- A ball bearing, 22 mm outside, sits between two rubber rings in the motor base of a high-speed pump. This part closes the seat and keeps the rings squeezed.
- Datum: the shoulder in the base on which the part stops; positive outward, toward the motor end.
- Below the datum: seat bore 26 mm; the outer rubber ring, 18 to 26 mm across, stands 0.6 mm proud before fitting, as both rings are still unsqueezed.
- Above the datum: bore for an M30 × 1 thread, 7 mm deep, opening into an oil reservoir. Felts lie flat across its mouth.
- Through the middle passes a nut up to 12 mm across at 60,000 rpm, anticlockwise seen from the motor end. Bearing drag acts the same way.
- Tightened to 12 N m from the motor end; must not work loose.
- Oil and foreline vacuum all round.
- 1,500 a year.

Bearing drag would slowly undo an ordinary thread here. The M30 × 1 thread is left-handed, so an anticlockwise pull tightens it and no locking compound is needed near the oil.

The ring is 7 mm long, so it stops on the shoulder and ends level with the reservoir floor. The stop, not the fitter's hand, sets how far the rubber is squeezed. A 15 mm bore leaves 1.5 mm round the spinning nut and still covers the whole face of the rubber ring.

A hexagon would stand up into the felts, so two blind holes take a pin spanner. They are 3 mm across, 4 mm deep and 22 mm apart. At 12 N m each pin pushes with 12/0.022 = 545 N, or 45 MPa on the side of its hole. Stainless 303 bears that easily, and it turns and threads cleanly from bar.

The model, in FreeCAD:

```python
"""Bearing retainer."""

import FreeCAD as App
import Part
from FreeCAD import Vector

RETAINER_D, RETAINER_L, RETAINER_BORE = 30, 7, 15  # M30 x 1, left-handed: the bearing's drag tightens it
RETAINER_CHAMFER = 0.7
PIN_HOLES, PIN_HOLE_D, PIN_HOLE_L = [(11, 0), (-11, 0)], 3, 4  # for a pin spanner

retainer = Part.makeCylinder(RETAINER_D / 2, RETAINER_L)
retainer = retainer.cut(Part.makeCylinder(RETAINER_BORE / 2, RETAINER_L))
rims = [e for e in retainer.Edges if isinstance(e.Curve, Part.Circle)]
retainer = retainer.makeChamfer(RETAINER_CHAMFER, rims)

for x, y in PIN_HOLES:
    hole = Part.makeCylinder(PIN_HOLE_D / 2, PIN_HOLE_L, Vector(x, y, RETAINER_L - PIN_HOLE_L))
    retainer = retainer.cut(hole)

result = retainer
Part.show(result)
```
